A vacuum oven's chamber is slid into its cabinet from behind, on two rails, and then stands on them for life.

- Each rail stands on the cabinet's flat floor, between y 5.5 and y 375 from the cabinet's front face.
- The floor's rear lip rises 16 mm above the floor, and the chamber must pass over it.
- The chamber's legs are 4 to 5 mm thick and stand at y 10 and y 306. Beside the rail's inner edge each has a prong that hangs 5 mm below the rail's top. The prongs guide the chamber, with 1 mm of play.
- The front legs overlap the rail's inner edge by 10 mm.
- Chamber, insulation and full trays are estimated at 49 kg: 49 x 9.81 / 4 = 120 N a leg.
- The rear legs slide by under 1 mm as the chamber heats.
- A hold-down bracket, 16 mm wide, is screwed on the rail's middle line with M5 at y 328.5 and 345.5. Only its top can be reached.
- Two per oven make 2,400 a year.

The rail's height follows from the way in. The prongs hang 5 mm below its top and must clear a lip 16 mm high, so 22 mm leaves them 1 mm.

A channel standing on its toes gives that height with little steel, and both toes can be welded to the floor. It is cut and folded from 2 mm DC01, 40 mm wide and 364 mm long, and powder coated with the cabinet. The front legs bear within 10 mm of the inner side wall, so their 120 N goes almost straight down into it.

The long, plain top lets the chamber slide in and the rear legs creep as it heats. The straight inner side guides the prongs all the way.

Two 6.4 mm holes take press-in M5 nuts from below. The hollow, 20 mm high, has room for the nuts and the ends of the screws, so the brackets can be fitted from above once the chamber is home.

The part in build123d (millimetres):

```python
"""Chamber rail. A channel on its toes. The chamber slides in on two of them, and stands on them.
y = 0 is the rail's front end, 6 behind the cabinet's front face; z = 0 is the cabinet's floor."""

from build123d import *

REAR = (0, 1, 0)
CLINCH = {4: (5.4, 7.9, 2), 5: (6.4, 8.7, 2)}  # hole, body, high
FOOT_H = 32
BOTTOM_Z = FOOT_H
BASE_T = 2
FLOOR_Z = BOTTOM_Z + BASE_T
CHAMBER_D = 300
BACK_T = 4
CHAMBER_END = CHAMBER_D + 4.5
CHAMBER_REAR = CHAMBER_END + BACK_T
RAIL_W = 40
RAIL_T = 2
RAIL_TOP = 56
RAIL_YS = (6, 370)
BRACKET_Y, BRACKET_FOOT_SCREWS = CHAMBER_REAR + 6, [(0, 14), (0, 31)]


def strip(points, t, r, plane=Plane.XZ):
    """The section of a folded strip along its middle line, r inside the bends."""
    with BuildSketch(plane) as outline:
        with BuildLine():
            FilletPolyline(*points, radius=r + t / 2)
        trace(line_width=t)
    return outline.sketch


t, half, top = RAIL_T, (RAIL_W - RAIL_T) / 2, RAIL_TOP - FLOOR_Z - RAIL_T / 2
with BuildPart() as rail:
    extrude(strip([(-half, 0), (-half, top), (half, top), (half, 0)], t, t), amount=RAIL_YS[1] - RAIL_YS[0], dir=REAR)
    with Locations((0, BRACKET_Y - RAIL_YS[0])), Locations(*BRACKET_FOOT_SCREWS):
        Hole(CLINCH[5][0] / 2)

result = rail.part
```
